Needed: 400 axles a year for the load rollers of a pallet truck, four in each.

The axle stands still and the roller turns on it. The roller is 85 mm long and has a 6204 bearing (20 × 47 × 14) flush with each end. Between the bearings its bore is 40 mm. All positions count from the roller's middle. Two steel cheek plates, 10 mm thick, have their inner faces at ±44. A shim ring, 20 × 28 × 1.5, fills the gap between each bearing and its plate. One M10 × 25 countersunk screw comes through each plate, on the axle's centreline.

The inner rings must be held firmly endwise, without squeezing the bearings against each other through the balls. The roller carries 4.3 kN and runs close to the floor in dust, with some damp when floors are washed.

The bearings need a fixed distance between their inner rings, and the axle itself provides it. Its middle is 26 in diameter and 57 long, with a shoulder at each end. From there, 14 of bearing and 1.5 of shim reach the cheek plate at 44. The axle's own ends stop 0.3 short of it, at 43.7 from the middle. Ends at 44 would be too long: a 6204 may be up to 0.12 narrower than its 14, and the plate would then stop on the axle and leave the ring loose. Each end is turned to 15.2 ± 0.1 from its shoulder, so even the longest, 15.3, stays 0.08 short of the narrowest bearing and its shim, 13.88 + 1.5 = 15.38. The end screws then clamp plate, shim, ring and shoulder, and no clamping force passes through the balls. The 26 collar stays well clear of the roller's 40 bore.

Bending is slight. Half the load, 2.15 kN, acts 8.5 mm inside each plate and gives 18 N m. In the 20 mm end, bored for its thread, that is about 25 MPa. C45 turned from bar is ample, and zinc plating handles the damp.

Each end has an M10 thread 18 deep. The screw reaches 14.7 in, so it tightens before it touches bottom. Both bearing seats are turned in a collet, which keeps them in line.

CAD program (FreeCAD, mm):

```python
"""Roller axle."""

import FreeCAD as App
import Part
from FreeCAD import Vector

PITCH = {3: 0.5, 4: 0.7, 5: 0.8, 6: 1, 8: 1.25, 10: 1.5, 12: 1.75}
LEAD_IN = 0.5
END_TAP = 18


def both(u, middle=0):
    return (middle - u, middle + u)


ROLLER_W = 85
AXLE_D = 26
ROLLER_BEARING = (20, 47, 14)
AXLE_HALF = 44  # to the cheek plate's inner face
AXLE_END = AXLE_HALF - 0.3  # short of the plate, so that the screw clamps even a narrow bearing's inner ring


def sleeve(d, start, end, c=LEAD_IN):
    """A round bar with broken outer edges."""
    bar = Part.makeCylinder(d / 2, end - start, Vector(0, 0, start))
    return bar.makeChamfer(c, [e for e in bar.Edges if isinstance(e.Curve, Part.Circle)])


def drill_depth(d, depth):
    return depth + 3 * PITCH[d]


def tapped(d, depth, places):
    """Blind threads; z of each place points out of the metal."""
    core, floor = (d - PITCH[d]) / 2, drill_depth(d, depth)
    thread = Part.makeCylinder(d / 2, depth + 1, Vector(0, 0, -depth))
    drill = Part.makeCylinder(core, floor, Vector(0, 0, -floor))
    tip = Part.makeCone(core, 0, 0.6 * core, Vector(0, 0, -floor), Vector(0, 0, -1))
    hole = thread.multiFuse([drill, tip]).removeSplitter()
    return [hole.transformed(place.toMatrix()) for place in places]


bore, _, width = ROLLER_BEARING
axle = sleeve(bore, -AXLE_END, AXLE_END)
axle = axle.fuse(sleeve(AXLE_D, *both(ROLLER_W / 2 - width))).removeSplitter()
ends = [
    App.Placement(Vector(0, 0, AXLE_END), App.Rotation()),
    App.Placement(Vector(0, 0, -AXLE_END), App.Rotation(Vector(1, 0, 0), 180)),
]
for hole in tapped(10, END_TAP, ends):
    axle = axle.cut(hole)

result = axle
Part.show(result)
```
